- Floor of a servo's gear room: carries the output bearing, two gear pins and the position sensor.
- Datum: underside z = 0; x from the case's middle.
- Case pocket: 38.1 x 18.2 mm, corners 1.1 mm, 3 mm deep. The top cover stands at z = 3 and must be centred by this part.
- x = -10: bearing bore 6 mm, z = 4.8 to 8.3, with 373 N across it at stall. Sensor below, 11 mm diameter, 4.5 mm high, with a 2 mm key. Its coupling, 3.8 mm narrowing to 2.6 mm, rises through the bearing. A thread-forming screw, 1.6 x 4.5 mm with a 5 mm flange, holds the sensor. The output gear, 17.4 mm across, turns above z = 4.8.
- x = 1: pin bush, 5.0 mm diameter, flange seated at z = 1.4. A 14.4 mm wheel turns from z = 1.65 to 2.65.
- x = 10: motor nose 5.6 x 0.8 mm, with a 4.8 mm pinion up to z = 3.3, driving that wheel. Above it a 1.98 mm pin starts at z = 4.2. A gear turns round it: hollow 7.8 mm wide from z = 3.2 to 7.2, with its pinion's end at z = 7.0.
- Case screws, 1.6 mm, pass at (±17.6, ±7.6) and (-3, ±8.2).
- 20,000 a year.

Three axes must keep their distances in one piece full of bosses, so it is moulded, in PA6-GF30 for stiffness.

The bearing post is the hard spot. At its root, 7 mm outside and 4.2 mm inside, the moment is 373 x 5.15 = 1,920 N mm, or 65 MPa for the bare tube. Five ribs and a 9.6 mm foot, blended in by 0.3 mm, share that load. The foot is cut back where the wheel turns. Stress at the blend is to be tested.

Over the motor a hood, 7.4 mm at its foot, stands inside the gear's hollow. One side is open to let the wheel reach the pinion. Its boss holds the short pin over 2.6 mm, with 0.02 mm of grip.

The floor is 1.4 mm thick. A lip rises 1.3 mm above the joint to centre the cover. Underneath, a keyed cup takes the sensor, with a boss for its screw. The post's bore narrows to 3 mm below the bearing, to keep wall there.

CAD program (build123d, mm):

```python
"""Gear deck."""

import math
from typing import NamedTuple
from build123d import *

BOTTOM_H = 3.0
MIDDLE_H = 24.0
Z_SEAM = BOTTOM_H + MIDDLE_H
DRAFT, PIN_DRAFT = 1.0, 0.6  # degrees, on the post, the cup, and the boss and stub beside it, and on the outer wall, ribs, cut-backs, notches, sensor seat and core pins
POCKET_L, POCKET_W, POCKET_R = 38.1, 18.2, 1.1  # the case's pocket
REGISTER_PLAY = 0.1
LIP_H, LIP_T = 1.3, 0.9  # height of the pilot lip above the joint, and its thickness
LEAD_IN, SMALL_LEAD_IN = 0.3, 0.2
CORNER_BOSS_R = 1.8
COLUMN_W = 4.0
SCREW_HOLE_D = 1.8
PILOT_D = 1.35
SIDE_X, SIDE_Y = -3.0, 8.2
CORNER_X, CORNER_Y = 17.6, 7.6
SIDE_SCREWS = [(SIDE_X, side * SIDE_Y) for side in (1, -1)]
CORNER_SCREWS = [(end * CORNER_X, side * CORNER_Y) for end in (-1, 1) for side in (1, -1)]
SENSOR_SCREW_L = 4.5
DECK_DEPTH = 3.0
Z_DECK = Z_SEAM - DECK_DEPTH


class Teeth(NamedTuple):
    """A spur gear of 20 degrees."""

    module: float
    count: int
    shift: float
    backlash: float  # taken off each tooth

    @property
    def tip_d(self):
        return self.module * (self.count + 2 + 2 * self.shift)

    @property
    def root_d(self):
        return self.module * (self.count - 2.5 + 2 * self.shift)


def centres(pinion, wheel):
    return pinion.module * (pinion.count + wheel.count) / 2


BACKLASH = 0.01
FAST_BACKLASH = 0.04
MOTOR_PINION, FIRST_WHEEL = Teeth(0.3, 13, 0.5, BACKLASH), Teeth(0.3, 47, -0.5, FAST_BACKLASH)  # the motor's pinion and the wheel that it drives
THIRD_PINION, OUTPUT_WHEEL = Teeth(0.4, 13, 0.3, BACKLASH), Teeth(0.4, 42, -0.3, BACKLASH)
X_OUTPUT = -10.0
X_CENTRE = X_OUTPUT + centres(THIRD_PINION, OUTPUT_WHEEL)
X_MOTOR = X_CENTRE + centres(MOTOR_PINION, FIRST_WHEEL)  # the short pin stands over the motor
GEAR_ROOM = 0.4
THRUST_GAP, END_PLAY = 0.05, 0.25  # at a metal thrust face, and in all along each pin
SECOND_PINION_L = 5.5
Z_SECOND = 31.0
Z_OUTPUT = 28.8
PIN_D = 1.98
SHORT_PIN_L = 9.7
PIN_GRIP = 0.02
Z_SHORT_PIN = 28.2
BUSH_D = 5.0
PLASTIC_GRIP = 0.04
Z_END_BUSH = Z_SECOND + SECOND_PINION_L + THRUST_GAP
BEARING_BORE, BEARING_EDGE, SHIELD_STEP = 6.0, 0.15, 0.2
BEARING_D = 10.0
LOWER_BEARING_W = 3.5
DECK_T = 1.4
POST_BASE_D, POST_BORE, POST_ROOM_D, POST_ROOM_H = 7.0, 3.0, 4.2, 3.6  # the bore narrows under the bearing
POST_RIB_T, POST_RIB_R, POST_RIB_ANGLES = 1.2, 8.7, (75, 105, 180, 255, 285)  # they take the tooth force to the side walls
POST_FOOT_D, POST_FOOT_R = 9.6, 0.3  # the ribs start from a wide foot, blended into the post, which spreads their pull
HOOD_D, HOOD_BORE, HOOD_ROOM_H, HOOD_H, HOOD_BOSS_D, HOOD_DRAFT = 7.4, 5.7, 3.6, 4.7, 4.6, 3.0
DECK_PAD_D, TIP_ROOM = 3.6, 0.2
SPRUE_AT, SPRUE_D = (-3.4, -4.5), 2.0  # stub on which the deck is gated
CUP_D, CUP_H, SENSOR_PLAY, SENSOR_PINCH, SENSOR_BOSS_D = 13.0, 3.0, 0.1, 0.15, 3.8
SENSOR_SCREW_R, SENSOR_SCREW_ANGLE = 7.2, math.radians(20)
SENSOR_SCREW_AT = (X_OUTPUT + SENSOR_SCREW_R * math.cos(SENSOR_SCREW_ANGLE), SENSOR_SCREW_R * math.sin(SENSOR_SCREW_ANGLE))
SENSOR_D = 11.0
SENSOR_H = 4.5
SENSOR_KEY_W = 2.0
UP = (Align.CENTER, Align.CENTER, Align.MIN)


def level(z):
    return Plane.XY.offset(z)


def side_notches(width):
    """A notch round each side screw that runs out to the side of the case."""
    with BuildSketch() as outline:
        for x, y in SIDE_SCREWS:
            with Locations((x, y + math.copysign(width / 2, y))):
                SlotCenterToCenter(width, width, rotation=90)
    return outline.sketch


def corner_blocks(radius):
    """A block round each long screw that runs out into its corner."""
    with BuildSketch() as outline:
        for x, y in CORNER_SCREWS:
            with Locations((x + math.copysign(radius, x), y + math.copysign(radius, y))):
                RectangleRounded(4 * radius, 4 * radius, radius)
    return outline.sketch


def hood():
    """It stands over the motor pinion, carries the short pin, and is cut back to let the first wheel in."""
    with BuildPart() as part:
        with BuildSketch(level(DECK_T)):
            with Locations((X_MOTOR, 0)):
                Circle(HOOD_D / 2)
        extrude(amount=HOOD_H - DECK_T, taper=HOOD_DRAFT)
        with Locations((X_MOTOR, 0, HOOD_H)):
            Cylinder(HOOD_BOSS_D / 2, Z_END_BUSH - SECOND_PINION_L - END_PLAY - Z_DECK - HOOD_H, align=UP)
        with BuildSketch(level(DECK_T)):
            with Locations((X_CENTRE, 0)):
                Circle(FIRST_WHEEL.tip_d / 2 + TIP_ROOM)
        extrude(amount=Z_SECOND - Z_DECK, taper=-PIN_DRAFT, mode=Mode.SUBTRACT)
    return part.part


def post_ribs():
    top = Z_OUTPUT - GEAR_ROOM - Z_DECK
    with BuildPart() as ribs:
        with BuildSketch(level(DECK_T)):
            with Locations([Rot(0, 0, angle) * Pos(POST_ROOM_D / 2, 0) for angle in POST_RIB_ANGLES]):
                Rectangle(POST_RIB_R, POST_RIB_T, align=(Align.MIN, Align.CENTER))
            Circle(BEARING_BORE / 2)
        extrude(amount=top, taper=PIN_DRAFT)
        with BuildSketch(level(DECK_T)):  # foot
            Circle(POST_FOOT_D / 2)
        extrude(amount=top, taper=PIN_DRAFT)
        with BuildSketch(Plane.XZ):
            Polygon((0, 0), (POST_RIB_R, 0), (POST_RIB_R, DECK_DEPTH), (BEARING_D / 2, top), (0, top), align=None)
        revolve(axis=Axis.Z, mode=Mode.INTERSECT)
    return ribs.part


def stepped_pin(foot_d, foot_h, stem_d, height):
    """A drafted foot that narrows at 45 degrees to a drafted stem."""
    lean, neck = math.tan(math.radians(PIN_DRAFT)), foot_h + (foot_d - stem_d) / 2
    with BuildPart() as pin:
        with BuildSketch(Plane.XZ):
            Polygon((0, 0), (foot_d / 2, 0), (foot_d / 2 - lean * foot_h, foot_h), (stem_d / 2, neck), (stem_d / 2 - lean * (height - neck), height), (0, height), align=None)
        revolve(axis=Axis.Z)
    return pin.part


deck_l, deck_w = POCKET_L - REGISTER_PLAY, POCKET_W - REGISTER_PLAY
top = DECK_DEPTH + LIP_H
with BuildPart() as deck:
    with BuildSketch():
        RectangleRounded(deck_l, deck_w, POCKET_R)
    extrude(amount=top, taper=PIN_DRAFT)
    chamfer(deck.edges().group_by(Axis.Z)[-1], LEAD_IN)
    chamfer(deck.edges().group_by(Axis.Z)[0], SMALL_LEAD_IN)
    with BuildSketch(level(DECK_T)):  # tray between the screw pads
        Rectangle(deck_l - 2 * LIP_T, deck_w - 2 * LIP_T)
        with Locations(CORNER_SCREWS + SIDE_SCREWS):
            Circle(DECK_PAD_D / 2, mode=Mode.SUBTRACT)
        with Locations((X_CENTRE, 0)):
            Circle(FIRST_WHEEL.tip_d / 2 + TIP_ROOM)
    extrude(amount=top - DECK_T, mode=Mode.SUBTRACT)
    with BuildSketch(level(DECK_DEPTH)):  # the pilot lip stops where the top cover stands on the pads
        add(corner_blocks(CORNER_BOSS_R + REGISTER_PLAY))
        with Locations(SIDE_SCREWS):
            Rectangle(COLUMN_W + 2 * REGISTER_PLAY, 2 * DECK_PAD_D)
    extrude(amount=LIP_H, mode=Mode.SUBTRACT)
    with BuildSketch(level(DECK_T)):  # bearing post
        with Locations((X_OUTPUT, 0)):
            Circle(POST_BASE_D / 2)
    extrude(amount=Z_OUTPUT - Z_DECK - DECK_T, taper=DRAFT)
    with Locations((X_OUTPUT, 0, Z_OUTPUT - Z_DECK)):
        Cylinder(BEARING_BORE / 2, LOWER_BEARING_W - SHIELD_STEP, align=UP)
    fillet(deck.edges(Select.LAST).filter_by(GeomType.CIRCLE).sort_by(Axis.Z)[0], BEARING_EDGE)
    chamfer(deck.edges().group_by(Axis.Z)[-1], LEAD_IN)
    with Locations((X_OUTPUT, 0, 0)):
        add(post_ribs())
    fillet(deck.edges(Select.NEW).filter_by(GeomType.CIRCLE).group_by(Axis.Z)[-1], POST_FOOT_R)
    with BuildSketch(level(DECK_T)):  # the foot is cut back for the first wheel
        with Locations((X_CENTRE, 0)):
            Circle(FIRST_WHEEL.tip_d / 2 + TIP_ROOM)
    extrude(amount=Z_OUTPUT - Z_DECK - DECK_T, taper=-PIN_DRAFT, mode=Mode.SUBTRACT)
    with Locations((X_CENTRE, 0, 0)):  # seat of the centre bush
        Hole((BUSH_D - PLASTIC_GRIP) / 2)
    add(hood())
    with BuildSketch():  # pilot of the motor's nose, and room of its pinion
        with Locations((X_MOTOR, 0)):
            Circle(HOOD_BORE / 2)
    extrude(amount=HOOD_ROOM_H, taper=HOOD_DRAFT, mode=Mode.SUBTRACT)
    with Locations((X_MOTOR, 0, Z_SHORT_PIN - Z_DECK)):
        Cylinder((PIN_D - PIN_GRIP) / 2, SHORT_PIN_L, align=UP, mode=Mode.SUBTRACT)
    with BuildSketch():  # sensor cup
        with Locations((X_OUTPUT, 0)):
            Circle(CUP_D / 2)
    extrude(amount=-CUP_H, taper=DRAFT)
    with BuildSketch():  # boss of the sensor screw, and the sprue's stub
        with Locations(SENSOR_SCREW_AT):
            Circle(SENSOR_BOSS_D / 2)
        with Locations(SPRUE_AT):
            Circle(SPRUE_D / 2)
    extrude(amount=SENSOR_PINCH - SENSOR_H, taper=DRAFT)
    with BuildSketch(Plane((X_OUTPUT, 0, 0), x_dir=(1, 0, 0), z_dir=(0, 0, -1))):  # seat and keyway of the sensor
        Circle((SENSOR_D + SENSOR_PLAY) / 2)
        Rectangle(CUP_D / 2 + 1, SENSOR_KEY_W + SENSOR_PLAY, align=(Align.MAX, Align.CENTER))
    extrude(amount=SENSOR_H, taper=-PIN_DRAFT, mode=Mode.SUBTRACT)
    with BuildSketch(level(SENSOR_PINCH - SENSOR_H)):
        with Locations(SENSOR_SCREW_AT):
            Circle(PILOT_D / 2)
    extrude(amount=SENSOR_SCREW_L + 0.4, taper=PIN_DRAFT, mode=Mode.SUBTRACT)
    with Locations((X_OUTPUT, 0, 0)):  # bore for the coupling
        add(stepped_pin(POST_ROOM_D, POST_ROOM_H, POST_BORE, Z_OUTPUT + LOWER_BEARING_W - Z_DECK), mode=Mode.SUBTRACT)
    with BuildSketch():  # notches for the screws
        add([corner_blocks(SCREW_HOLE_D / 2), side_notches(SCREW_HOLE_D)])
    extrude(amount=DECK_DEPTH, taper=-PIN_DRAFT, mode=Mode.SUBTRACT)

result = deck.part
```
